In a three-jaw air gripper this piece turns 2.4 mm of piston travel into jaw travel, pushing and pulling three jaws 120 degrees apart with up to 63 N upward and 53 N downward along the axis. Heights count from the gripper's base, in the top position: the cover's underside is at 26.3, the well's floor at 20.1, a 4 mm bush spans 18.5 to 20.1 above a 4 x 1 rod seal, and the piston's 4 mm socket has its floor at 13.5, with a 3 x 0.5 O-ring there and an M2 screw entering 3 mm from below. Each jaw has a T-recess 4.6 wide and 1.15 deep behind a 2 mm mouth with 0.9 lips, its back wall at radius 4.11 at height 26 and sloping outward and down at 33 degrees to the axis; the piece goes in from above through 4.5 mm slots, and 1,000 a year are wanted.

Rod and hooks are one piece, so no joint lies between the guide and the sloping faces. I turn 16MnCr5 bar, mill three arms and their rails, then case-harden and grind the rod and the rails' backs.

The arms are 4 wide to pass the 4.5 slots. The head is 3.2 high: its underside stands at 22.8 and comes down to 20.4, 0.3 above the floor. Each rail is 4 x 1.1 on a 1.4 stem, which leaves 0.05 of play in the recess. Pulling down, a stem carries 53 / 3 / sin 33 = 32 N over 1.4 x 3.8 mm, or 6 MPa on average.

The rod is 3.95, with a relief under the head for the grinding wheel. Its end steps down to 3.2 to carry the small O-ring, and is tapped M2.

The part in OpenSCAD (millimetres):

```openscad
// Wedge hook, rod down. z = 0 is the rod's tip, 13.5 above the gripper's base in the top position.

$fn = 96;

BODY_H = 27;
COVER_T = 0.7;
ROOF_Z = 16.5;
LEAD_L = 0.7;  // lead-in for a seal
M2_CORE_D = 1.65;
UNDER_COVER = 0.3;  // room over jaws and wedge
SLOPE = 33;  // to the axis
HOOK_ANGLES = [0, 120, 240];
HEAD_D = 11.4;
HEAD_H = 3.2;
ARM_ROOT = 1.5;  // radius between two arms
HOOK_R = 2.8;  // axis to a rail's underside at the top
HOOK_W = 4;
HOOK_T = 1.1;
STEM_W = 1.4;
STEM_H = 1.1;
ROD_D = 3.95;
RELIEF_D = 3.7;  // for the grinding wheel
RELIEF_W = 0.8;
TIP_D = 3.2;  // the rod's tip carries the socket seal
TIP_L = 0.6;
TIP_LEAD = 0.1;
ROD_THREAD_L = 4.8;  // to the tap's tip; 3.6 of it is full thread
ROD_CORE_L = 5.5;
SOCKET_L = 3;
EDGE = 0.3;  // lead-in chamfers
SCREW_D = 2;
DRILL_POINT = 0.5 / tan(59);  // height of a 118 degree point, per diameter
COVER_Z = BODY_H - COVER_T;
WEDGE_Z = ROOF_Z - SOCKET_L;
WEDGE_H = COVER_Z - UNDER_COVER - WEDGE_Z;
ROD_L = WEDGE_H - HEAD_H;
EPS = 0.01;

// Places children across a hook; their y points out of the sloping face, their z down the slope.
module oblique(radius, angle, z) {
    rotate(angle)
        translate([radius, 0, z])
            rotate([0, 90 - SLOPE, 0])
                rotate([90, 0, 90])
                    children();
}

// A drilled hole with its point, from z = 0 upward.
module drilled(diameter, depth) {
    rotate_extrude()
        polygon([
            [0, -EPS], [diameter / 2, -EPS], [diameter / 2, depth],
            [0, depth + DRILL_POINT * diameter]
        ]);
}

module rail() {
    translate([-STEM_W / 2, -STEM_H - EPS])
        square([STEM_W, STEM_H + 2 * EPS]);
    translate([-HOOK_W / 2 - EPS, 0])
        square([HOOK_W + 2 * EPS, HOOK_T]);
}

module blank() {
    rotate_extrude()
        polygon([
            [0, 0], [TIP_D / 2 - TIP_LEAD, 0], [TIP_D / 2, TIP_LEAD],
            [TIP_D / 2, TIP_L], [ROD_D / 2, TIP_L + LEAD_L],
            [ROD_D / 2, ROD_L - RELIEF_W], [RELIEF_D / 2, ROD_L - RELIEF_W],
            [RELIEF_D / 2, ROD_L], [HEAD_D / 2 - EDGE, ROD_L],
            [HEAD_D / 2, ROD_L + EDGE], [HEAD_D / 2, WEDGE_H], [0, WEDGE_H]
        ]);
}

module arms() {
    offset(r = -ARM_ROOT)
        offset(delta = ARM_ROOT)
            for (angle = HOOK_ANGLES)
                rotate(angle)
                    translate([0, -HOOK_W / 2])
                        square([HEAD_D, HOOK_W]);
}

difference() {
    // Three arms
    intersection() {
        blank();
        translate([0, 0, -EPS])
            linear_extrude(height = WEDGE_H + 2 * EPS)
                arms();
    }

    // A rail on each
    for (angle = HOOK_ANGLES)
        oblique(HOOK_R, angle, WEDGE_H)
            linear_extrude(height = 2 * HEAD_D, center = true)
                difference() {
                    translate([-HEAD_D, -STEM_H])
                        square([2 * HEAD_D, HEAD_D]);
                    rail();
                }

    translate([0, 0, -EPS])
        cylinder(d = SCREW_D, h = ROD_THREAD_L + EPS);
    drilled(M2_CORE_D, ROD_CORE_L);
}
```
